- Fixed shaft inside a swing clamp's hollow rod; it turns the rod as the rod lifts.
- Datum: the shaft's foot, heights in mm upwards.
- Balls: three of 4 mm, 120 degrees apart, centres 5.3 from the axis. They rise from 17.95 by 26 mm, plus 0.2 of overtravel: 12 mm straight, then 90 degrees clockwise seen from above within 14 mm. They can be picked in 0.005 mm grades.
- Rod: cavity 9.3 across, its full width ending at 48.4 when lowered; the balls' carrier has a 9.2 bore.
- Cover: 9.0 pilot bore from 0 to 8.2. An M4 countersunk screw reaches 4.7 into the foot; a 3 mm pin crosses the axis at 10.8, square to the first ball's starting direction. O-ring 7.5 × 1 in the pilot, with 1 MPa above it.
- Torque: 3.75 N m if the arm is blocked in mid-swing. Speed: 200 mm/s.
- Life: a million cycles.

Balls that run a million times under load want hard tracks, so I use 42CrMo4, induction hardened and ground. Each track is ball-milled whole in one clamping, which keeps the straight and the helix in line.

The swing is blended in and out over 2 mm at each end, so the arm doesn't start with a jerk. Between the blends the track turns 7.5 degrees per millimetre and leans 35 degrees from the axis. At the top it runs out straight, so overtravel turns nothing.

The section is a gothic arch with 2.4 mm flanks for the 2 mm ball radius. The ball bears on a flank, clear of the floor. From 45 degrees up the flanks run out flat, so a track cut too deep can't move the contact to its edge.

The floors leave a core of about 6.5 mm, which sees some 70 MPa of shear at 3.75 N m. The screw hole ends flat, 1 mm short of the pin hole, and that wall keeps the air in.

The model, in build123d:

```python
"""Cam shaft."""

import math
from build123d import *

CLAMP_STROKE, SWING_STROKE, SWING = 12, 14, 90
STROKE = CLAMP_STROKE + SWING_STROKE
EDGE, LEAD_IN = 0.5, 0.3
PITCH = {4: 0.7, 5: 0.8, 6: 1, 18: 0.75, 28: 1}  # DIN 13; M18 and M28 are fine threads
COVER_Z = 0.2
COVER_H = 15.8
CAM_SCREW_M = 4
CAM_Z, CAM_D, CAM_PLAY, CAM_L = 3.6, 9, 0.03, 46.5
CAM_RING_Z, CAM_RING_W, CAM_RING_ROOT = 2.5, 1.3, 7.5  # groove for an O-ring 7.5 x 1
CAM_TAP, CAM_DRILL = 7.2, 8.3  # tapped three pitches past the screw; the flat floor leaves an airtight wall under the pin
PIN_D = 3
PIN_Z = 10.8
PIN_PRESS = 0.01
BALLS, BALL_D, BALL_R, BALL_PLAY = 3, 4, 5.3, 0.028
FLANK_R, FLOOR_R, ARCH_ANGLE, FLANK_ANGLE = 2.4, 1.6, 36, 45
GROOVE_FROM, BLEND = 17, 2
PISTON_Z = COVER_Z + COVER_H
BUSH_Z = 3.5
POCKET_DEPTH = BALL_D + 0.1
BALL_Z = PISTON_Z + BUSH_Z + POCKET_DEPTH / 2
UP = (Align.CENTER, Align.CENTER, Align.MIN)
DOWN = (Align.CENTER, Align.CENTER, Align.MAX)


def tap_drill(m):
    return m - PITCH[m]


def drill_point(d):
    """Length of a 118 degree drill's point."""
    return d / 2 / math.tan(math.radians(59))


def swing_at(lift):
    """The cam's law: straight, then a helix that is blended in and out by parabolas."""
    s, rate = min(max(lift - CLAMP_STROKE, 0), SWING_STROKE), SWING / (SWING_STROKE - BLEND)
    if s < BLEND:
        return -rate * s ** 2 / (2 * BLEND)
    if s > SWING_STROKE - BLEND:
        return -SWING + rate * (SWING_STROKE - s) ** 2 / (2 * BLEND)
    return -rate * (s - BLEND / 2)


def groove_point(lift):
    """The first groove's centre line on the cam shaft, where the ball is at that lift."""
    angle = math.radians(swing_at(lift))
    return BALL_R * math.cos(angle), BALL_R * math.sin(angle), BALL_Z - CAM_Z + lift


def groove_plane(lift):
    """Square to that centre line, with X pointing away from the shaft's axis."""
    centre, along = Vector(groove_point(lift)), Vector(0, 0, 1)
    if CLAMP_STROKE < lift < STROKE:
        along = Vector(groove_point(lift + 1e-6)) - Vector(groove_point(lift - 1e-6))
    return Plane(centre, x_dir=(centre.X, centre.Y, 0), z_dir=along.normalized())


FLANK_CENTRE = Vector(FLANK_R - BALL_D / 2 - BALL_PLAY, 0).rotate(Axis.Z, -ARCH_ANGLE)
FLOOR_ANGLE = math.degrees(math.asin(-FLANK_CENTRE.Y / (FLANK_R - FLOOR_R)))  # where the floor's arc runs into the flank's


def flank_point(angle, flat=0, off=0):
    """In that plane: so many degrees up a flank's arc, so far on along its tangent, and so far off its face."""
    return FLANK_CENTRE + Vector(off - FLANK_R, flat).rotate(Axis.Z, -angle)


def half_section(*points):
    """A sketch of (radius, height) corners, to revolve about Z."""
    with BuildSketch(Plane.XZ) as sketch:
        Polygon(*points, align=None)
    return sketch.sketch


def ring_section(inner_d, outer_d, z, width):
    return half_section((inner_d / 2, z), (outer_d / 2, z), (outer_d / 2, z + width), (inner_d / 2, z + width))


def drilling(d, depth, thread=0, thread_depth=0, mouth=0, flat=False):
    """The room of a blind hole along -Z, with its point, its thread and the chamfer at its mouth."""
    with BuildPart() as hole:
        revolve(half_section((0, 0), (0, -depth - (0 if flat else drill_point(d))), (d / 2, -depth), (d / 2, 0)))
        if thread:
            Cylinder(thread / 2, thread_depth, align=DOWN)
        if mouth:
            Cone(max(d, thread) / 2, max(d, thread) / 2 + mouth, mouth, align=DOWN)
    return hole.part


def from_below(x=0, y=0, z=0):
    return Location((x, y, z), (180, 0, 0))


def groove_section(lift, half=False):
    """The track's section: a round floor, two arched flanks, and their flat run-outs past the shaft's surface."""
    floor = flank_point(FLOOR_ANGLE, off=FLOOR_R) - Vector(FLOOR_R, 0)
    right = [flank_point(FLOOR_ANGLE), flank_point(ARCH_ANGLE), flank_point(FLANK_ANGLE), flank_point(FLANK_ANGLE, flat=1)]
    left = [Vector(point.X, -point.Y) for point in right]
    with BuildSketch(groove_plane(lift)) as section:
        with BuildLine():
            ThreePointArc(left[0], floor, right[0])
            for flank in (left, right):
                ThreePointArc(*flank[:3])
                Line(*flank[2:])
            Line(left[3], right[3])
        make_face()
        if half:
            Rectangle(2 * BALL_D, BALL_D, align=(Align.CENTER, Align.MIN), mode=Mode.INTERSECT)
    return section.sketch


def cam_groove():
    """One ball track: the swing, a straight way out at the top, the clamping straight, and its round end."""
    sections = [groove_section(CLAMP_STROKE + k / 2) for k in range(2 * SWING_STROKE + 1)]
    end = groove_section(GROOVE_FROM - groove_point(0)[2], half=True)
    with BuildPart() as groove:
        for k in range(0, 2 * SWING_STROKE, 2 * BLEND):
            loft(sections[k:k + 2 * BLEND + 1])
        extrude(sections[-1], amount=BALL_D, dir=(0, 0, 1))
        extrude(sections[0], amount=groove_point(CLAMP_STROKE)[2] - GROOVE_FROM, dir=(0, 0, -1))
        revolve(end, Axis((0, 0, GROOVE_FROM), (-1, 0, 0)), 180)
    return groove.part


groove, screw_hole = cam_groove(), drilling(tap_drill(CAM_SCREW_M), CAM_DRILL, CAM_SCREW_M, CAM_TAP, LEAD_IN, flat=True)
with BuildPart() as cam:
    Cylinder((CAM_D - CAM_PLAY) / 2, CAM_L, align=UP)
    chamfer(cam.edges().filter_by(GeomType.CIRCLE), EDGE)
    revolve(ring_section(CAM_RING_ROOT, CAM_D, CAM_RING_Z, CAM_RING_W), mode=Mode.SUBTRACT)
    add(from_below() * screw_hole, mode=Mode.SUBTRACT)
    with Locations(Location((0, 0, PIN_Z), (90, 0, 0))):
        Hole((PIN_D - PIN_PRESS) / 2)
    with PolarLocations(0, BALLS):
        add(groove, mode=Mode.SUBTRACT)

result = cam.part
```
